Three air bearings carry a slider over granite, and this part is the housing of one. Heights count from the running face. It holds a porous graphite ring, 45 mm outside, 22 mm inside and 6 mm thick, feeds its back with air at 6 bar, and draws a vacuum inside the ring. A stud with a 10 mm ball presses down with up to 68 N, its centre at 18.6 mm, and the housing must tilt freely on it. A retaining plate, fixed by two M3 screws 18 mm apart, lies on top at 22 mm; the slider's glass begins at 22.2 mm, 28 mm from the stud's axis. Air and vacuum hoses arrive on M3 fittings from opposite sides. As a last stop, the rim must meet a surrounding wall of 82 mm radius and 6 mm height after 57 mm of travel. Yearly number: 30.

The stop fixes the diameter: 2 x (82 - 57) = 50 mm. The body is turned from aluminium bar, anodised blue, and its underside stays 1 mm above the running face so that only graphite comes near the stone.

The ball sits in a 118° cone, the form a standard drill leaves, and finds its own centre. The ring lies in a seat 5 mm deep with 0.05 mm for glue. Behind it a chamber 7 mm wide and 1.5 mm deep spreads the air. Six bar on its 748 mm² pushes the ring out with 450 N; the seat's side walls alone offer 1,050 mm² of glue, so the shear is 0.4 MPa.

Both M3 ports enter at 14.5 mm height. From them 2 mm holes lead down, one to the chamber and one to the 22 mm vacuum pocket. The vacuum bore ends about 2 mm short of the ball seat.

The model, in FreeCAD:

```python
"""Bearing body."""

import FreeCAD as App
import Part
from FreeCAD import Vector
from math import radians, sin, sqrt, tan

PITCH = {2.5: 0.45, 3: 0.5, 4: 0.7, 5: 0.8, 6: 1, 8: 1.25, 12: 1.75}
TAP_DRILL = {2.5: 2.05, 3: 2.5, 4: 3.3, 5: 4.2, 6: 5, 8: 6.8, 12: 10.2}
GLUE = 0.1  # both bond lines together: 0.05 at each rim of the ring
PUCK_D, PUCK_LIFT, PUCK_H = 50, 1, 22
PAD_D, PAD_BORE, PAD_T = 45, 22, 6  # epoxy seals both rims down to the running face
CHAMBER_R, CHAMBER_W, CHAMBER_T = 17, 7, 1.5
PORT_H = 14.5
AIRWAY_D = 2
VACUUM_Y = -8.5
BALL_D = 10
SOCKET_D = 10.2
RETAINER_SLOT = 8
RETAINER_SCREWS = [(-9, 0), (9, 0)]
BALL_PLAY = 0.4  # the retainer never touches the seated ball, so the puck tilts freely
BALL_H = PUCK_H - BALL_PLAY - sqrt(BALL_D**2 - RETAINER_SLOT**2) / 2
SOCKET_H = BALL_H - BALL_D / 2 / sin(radians(59))  # point of the 118 degree seat

UP = Vector(0, 0, 1)


def revolved(points):
    """A solid of revolution about Z from (radius, height) points."""
    corners = [Vector(x, 0, z) for x, z in points]
    profile = Part.Face(Part.makePolygon(corners + corners[:1]))
    return profile.revolve(Vector(0, 0, 0), UP, 360)


def ring(r, z, width, height):
    """A ring of rectangular section centred on radius r and height z."""
    r1, r2 = r - width / 2, r + width / 2
    z1, z2 = z - height / 2, z + height / 2
    return revolved([(r1, z1), (r2, z1), (r2, z2), (r1, z2)])


def drilled(body, mouth, normal, d, depth):
    return body.cut(Part.makeCylinder(d / 2, depth, mouth, -normal))


def tapped(body, mouth, normal, m, depth):
    """A blind thread, with the tap drill three pitches deeper."""
    body = drilled(body, mouth, normal, m, depth)
    return drilled(body, mouth, normal, TAP_DRILL[m], depth + 3 * PITCH[m])


r = SOCKET_D / 2
p = Part.makeCylinder(PUCK_D / 2, PUCK_H - PUCK_LIFT, Vector(0, 0, PUCK_LIFT))
p = p.makeChamfer(1, [e for e in p.Edges if e.CenterOfMass.z > PUCK_H - 0.01])

p = p.cut(revolved([(0, SOCKET_H), (r, SOCKET_H + r / tan(radians(59))), (r, PUCK_H), (0, PUCK_H)]))
p = p.cut(ring((PAD_D + PAD_BORE) / 4, PAD_T / 2, (PAD_D - PAD_BORE) / 2 + GLUE, PAD_T))
p = p.cut(ring(CHAMBER_R, PAD_T, CHAMBER_W, 2 * CHAMBER_T))

CLEAR = 1  # the port drills start this far outside the round side
for s, y in ((1, CHAMBER_R), (-1, VACUUM_Y)):  # M3 ports to the chamber and to the vacuum pocket
    port = Vector(0, s * (PUCK_D / 2 + CLEAR), PORT_H)
    out = Vector(0, s, 0)
    p = drilled(p, port, out, 3, 5 + CLEAR)
    p = drilled(p, port, out, TAP_DRILL[3], PUCK_D / 2 - abs(y) + 1.5 + CLEAR)
    p = drilled(p, Vector(0, y, PORT_H), UP, AIRWAY_D, PORT_H)

for x, y in RETAINER_SCREWS:
    p = tapped(p, Vector(x, y, PUCK_H), UP, 3, 6)

result = p.removeSplitter()
Part.show(result)
```
